Two motor driver boards need a common support low in the front of an indoor robot; one is made a year. Two frame rails face each other 174 mm apart, each with a level slot 5.5 mm high and 7.5 mm deep. A crossbar closes the space in front, and two stops stand 73.4 mm behind it beside the rails; each can be shifted 1.25 mm forward or back to set a drive belt. Each board is 78 x 51 mm with M3 holes on a 69 x 42 mm rectangle. The boards are centred 41.5 mm to each side of the robot's middle and 29 mm behind the crossbar, on metal pillars. They weigh little, but live parts hang under them, and the support must stay put when the robot brakes or is lifted.

The surrounding frame can hold this part without screws. A 186 x 72 mm sheet reaches 6 mm into each rail slot, with 1.5 mm to spare at each slot's floor. With a stop fully forward only 72.15 mm is left between it and the crossbar. A sheet 72.5 mm deep would fit in mid-setting, but be 0.35 mm too deep for that and block the end of the belt's setting, so this one is 72 mm deep and clears the stop by 0.15 mm. That leaves 1.4 mm of play in mid-setting and 2.65 mm with the stops fully back, so the sheet would slide when the robot brakes. Once the belts are set, it is therefore pushed against the crossbar, and a strip of self-adhesive foam rubber a little thicker than the gap is pressed in between its rear edge and each stop.

ABS is chosen because it insulates, so a loose wire or a part under the boards can't short to the support. At 5 mm thick it fills the 5.5 mm slots with 0.5 mm of play and is stiff enough for two light boards over the 174 mm span.

The outline is milled, with 2 mm corner radii that ease it into the slots; a laser would melt and char the ABS and drive poisonous fumes out of it. Eight 3.4 mm holes for the pillars' M3 screws are drilled afterwards. The frame has to be closed round the carrier during assembly, which costs nothing on a single robot.

The part in build123d (millimetres):

```python
"""Driver carrier.

The origin is the middle of its underside, and the crossbar lies toward -y; CARRIER_Y and DRIVER_Y count from the robot's middle.
"""

from build123d import *

WALL = 1.5
M3_HOLE = 3.4
LENGTH = 514
POST_FACE = LENGTH / 2 - WALL
RAIL_X = 87
CARRIER = (2 * RAIL_X + 12, 72, 5)  # its depth clears the stops when they are fully forward
CARRIER_Y = -POST_FACE + 0.25 + CARRIER[1] / 2
DRIVER_HOLES = (69, 42)
DRIVER_X = 41.5
DRIVER_Y = -226.5


def grid(size, x=0, y=0):
    """The four corners of a rectangle of holes."""
    return [(x + i * size[0] / 2, y + j * size[1] / 2) for i in (-1, 1) for j in (-1, 1)]


with BuildPart() as carrier:
    with BuildSketch():
        RectangleRounded(*CARRIER[:2], 2)
    extrude(amount=CARRIER[2])
    with Locations(*[p for s in (-1, 1) for p in grid(DRIVER_HOLES, s * DRIVER_X, DRIVER_Y - CARRIER_Y)]):
        Hole(M3_HOLE / 2)

result = carrier.part
```
